A plug-on transmitter locks into a mixer's XLR shell by a rocking lever. Please design it. Sizes start at the pivot axis: "back" is away from the mixer, "out" is toward its shell.

- Pivot: held between a fixed lug 0.9 mm ahead and an insert slot 5.6 mm wide. The channel behind is 3.5 mm wide at its narrowest.
- Nose window: 3.8 mm wide, from 2.6 to 10 mm back. The nose's inner wall, 1.1 mm out and ending 14.4 mm back, stops the lever at rest.
- Mixer's shell: bore of 16 mm, its surface 3.1 mm out; slot edge 8.6 mm back. The arriving rim must push the hook in. It also folds a soft rubber ring by 1.4 mm, with about 3 N.
- Release button: seats 3.05 mm out, on an M1.6 screw 20.1 mm back; two lugs 6.3 mm apart straddle the lever.
- A spring there pushes outward with 2.7 to 5.8 N.
- A 9 degree swing must free the hook; a fixed edge 2 mm inward and 24.4 mm back ends it.
- Loads: 100 N forward on the hook, 3.3 mm out; 15 N on the button.
- 50,000 a year.

With the pivot ahead of the hook and the load 3.3 mm outside it, a tug turns the hook outward, further into the slot. I keep the catch square to the pull so that it adds no releasing force.

The 330 N·mm is taken by the end of the nose wall, at about 23 N, 14.4 mm back. Just behind the hook, where the lever is 3.2 x 1.8 mm, this bends it with 23 x 5.7 = 131 N·mm, or 76 MPa. Cast zinc yields near 200 MPa, so a nickel-plated die casting does, and it includes the trunnions (1.6 mm across, 5.2 mm long).

The hook's crest stands 4.1 mm out, 1 mm beyond the bore surface. A 25 degree ramp lets the rim push it in. Its flanks narrow from 3.2 to 3 mm as draft. At 9 degrees the crest lies 0.3 mm inside the bore, and 0.2 mm at its corners, where the bore curves in. On its way there the hook's edge also swings about 0.35 mm back, so it has to push the shell that much further on, against the rubber ring.

Behind the hook the lever cranks outward to a tail 6 mm wide and 1.2 mm thick, with a 1.9 mm hole for the button's screw.

The part in OpenSCAD (millimetres):

```openscad
/*
Latch lever. The catch is square to the pull and lies outside the pivot, so a pull turns the hook outward, further into its slot.

The origin lies on the plug's axis, 4.9 mm inward of the pivot and 96.4 mm back; +z points to the mixer and -y out toward its shell.
*/

$fn = 96;
eps = 0.01;

GAP = 0.1;
WINDOW_TOP = 93.8;
LEVER_W = 3.2;
HOOK_W = 3;
KNEE = [-7, 92.6];
CREST = [-9, 88.3];
CATCH_Z = 87.8;
PIVOT = [0, -4.9, 96.4];
TRUNNION_D = 1.6;
TRUNNION_L = 5.2;
LEVER_STOP_Y = -6;
CRANK_Z = 81.4;
TAIL_FRONT = 7.95;
TAIL_T = 1.2;
TAIL_W = 6;
TAIL_Z = 78.8;
TAIL_FOOT = 72;
RELEASE_Z = 76.3;
CLEAR_D = 1.9;

front = PIVOT[1] - TRUNNION_D / 2;
back = PIVOT[1] + TRUNNION_D / 2;
tail_back = TAIL_T - TAIL_FRONT;

// the corners of the hook and crank, each with its fillet radius
corners = [
    [[front, WINDOW_TOP - 0.2], 0.5],
    [KNEE, 0.5],
    [CREST, 1],
    [[CREST[0], CATCH_Z], 0.2],
    [[LEVER_STOP_Y + GAP, CATCH_Z - GAP], 0.4],
    [[LEVER_STOP_Y, CRANK_Z + 0.3], 0.4],
    [[-TAIL_FRONT, TAIL_Z + 0.8], 0.4],
];

// the foot of the profile reaches eps into the tail
profile = concat(
    [[front, PIVOT[2]]],
    [for (corner = corners) corner[0]],
    [
        [-TAIL_FRONT, TAIL_Z - eps],
        [tail_back, TAIL_Z - eps],
        [tail_back, TAIL_Z],
        [back, CRANK_Z],
        [back, PIVOT[2]],
    ]
);

function unit(v) = v / norm(v);

// arc of radius r that rounds the corner p between its neighbours a and b
function fillet(a, p, b, r) =
    let (
        u = unit(a - p),
        v = unit(b - p),
        half = acos(u * v) / 2,
        centre = p + unit(u + v) * r / sin(half),
        first = p + u * r / tan(half) - centre,
        start = atan2(first[1], first[0]),
        turn = -sign(cross(u, v)) * (180 - 2 * half),
        steps = ceil($fn * abs(turn) / 360)
    )
    [for (i = [0:steps])
        let (angle = start + turn * i / steps)
        centre + r * [cos(angle), sin(angle)]];

module lever_profile() {
    last = len(corners);
    polygon(concat(
        [profile[0]],
        [for (i = [1:last])
            each fillet(profile[i - 1], profile[i], profile[i + 1], corners[i - 1][1])],
        [for (i = [last + 1:len(profile) - 1]) profile[i]]
    ));
}

// draft on the hook's flanks
module flanks() {
    linear_extrude(100)
        polygon([
            [-HOOK_W / 2, CREST[0]],
            [HOOK_W / 2, CREST[0]],
            [LEVER_W / 2, front],
            [LEVER_W / 2, back + eps],
            [-LEVER_W / 2, back + eps],
            [-LEVER_W / 2, front],
        ]);
}

module lever() {
    intersection() {
        rotate([90, 0, 90])
            linear_extrude(LEVER_W + 2 * eps, center = true)
                lever_profile();
        flanks();
    }
}

module trunnion() {
    translate(PIVOT)
        rotate([0, 90, 0])
            cylinder(h = TRUNNION_L, d = TRUNNION_D, center = true);
}

module tail() {
    translate([-TAIL_W / 2, -TAIL_FRONT, TAIL_FOOT])
        cube([TAIL_W, TAIL_T, TAIL_Z - TAIL_FOOT]);
}

module release_hole() {
    translate([0, -TAIL_FRONT - eps, RELEASE_Z])
        rotate([-90, 0, 0])
            cylinder(h = TAIL_T + 2 * eps, d = CLEAR_D);
}

difference() {
    union() {
        lever();
        trunnion();
        tail();
    }
    release_hole();
}
```
